- Keeps two bearing cups apart in the hub of a robot's levelling triangle.
- Bearings: taper roller 30210, back to back; cups 90 mm outside, their backs facing each other 12.5 mm apart.
- Housing bore: 89.97 mm, straight through both cups' seats.
- Inside, a spacer of 57 mm diameter turns with the shaft. The roller cages turn within the cups' openings, which are about 74 mm wide at the back.
- Load: the preload and thrust of both bearings squeeze the ring along its axis.
- Grease fills the space between the bearings.
- Yearly need: 60.

A loose ring lets both cups' seats be one straight bore, cut from one side; a shoulder between the cups would split them over two set-ups. The ring is turned from C45 tube.

Its length is 12.5 mm, which with the spacer and shim inside sets the preload, so both faces must be parallel. The outside is 89.8 mm, 0.17 mm under the bore, and it slides in behind the first pressed cup.

The 80 mm bore is the one free size. It stands 3 mm clear of the cups' 74 mm openings all round, so no cage can rub on it, and still leaves a flat band nearly 4 mm wide between the chamfers. The cups' backs bear on about 3 mm of it, since their outer corners are rounded by 1.5 mm. Edges are chamfered 0.5 mm.

The model, in FreeCAD:

```python
"""Hub ring."""

import FreeCAD as App
import Part
from FreeCAD import Vector

edge = 0.5
bearing_outside, bearing_width = 90, 21.75
stack = 56  # length over both bearings

half = stack / 2 - bearing_width
outside, inside = bearing_outside - 0.2, 80

outer = Part.makeCylinder(outside / 2, 2 * half, Vector(0, 0, -half))
bore = Part.makeCylinder(inside / 2, 2 * half, Vector(0, 0, -half))
ring = outer.cut(bore)

rims = [e for e in ring.Edges if isinstance(e.Curve, Part.Circle)]
result = ring.makeChamfer(edge, rims)
Part.show(result)
```
